Loose motor and signal cables run through a robot's hollow cast-iron arm and twist as it turns up to 300° each way; something must keep them off the rough cast wall. Measured from the rear end of the wide bore, the wall is 102 mm across up to 352 mm, then widens to about 150 mm, and narrows to 132 mm before the arm ends at 757 mm against the wrist, whose own bore is 144 mm. The cables together make a bundle of about 15 mm and need room to wander. The part goes in from the wrist end, turns with the arm and sees no oil; 3,000 are needed a year.

What matters is a smooth, continuous wall with plenty of room inside. A plain ABS pipe gives that, and sawing it to length is nearly the only work. A sawn edge left square would chafe the cables where they pass in and out, so the inner edge at both ends is deburred and rounded by 1 mm, half the wall.

It is 90 mm outside with a 2 mm wall, which leaves 86 mm for a 15 mm bundle. In the 102 mm bore, 6 mm stays free all round for soft rings that grip it there and stop it from rattling. It also passes the 132 mm mouth with ease.

At 780 mm it covers the whole bore and reaches 23 mm past the edge where arm and wrist meet, so the cables never rub on that edge. The front part hangs free, but the whole pipe weighs only 553 mm² x 780 mm x 1.05 g/cm³ = 0.45 kg.

CAD program (CadQuery, mm):

```python
"""Tube liner."""

import cadquery as cq

LINER_D = 90
LINER_WALL = 2
LINER_LENGTH = 780
LINER_MOUTH = 1  # radius of the inner edge at both ends, where the cables pass

bore = LINER_D - 2 * LINER_WALL
outside = LINER_D
length = LINER_LENGTH

liner = (
    cq.Workplane("XY")
    .circle(outside / 2)
    .circle(bore / 2)
    .extrude(length)
    .edges("%CIRCLE")
    .edges(cq.selectors.RadiusNthSelector(0))  # the inner rims only
    .fillet(LINER_MOUTH)
)

result = liner
```
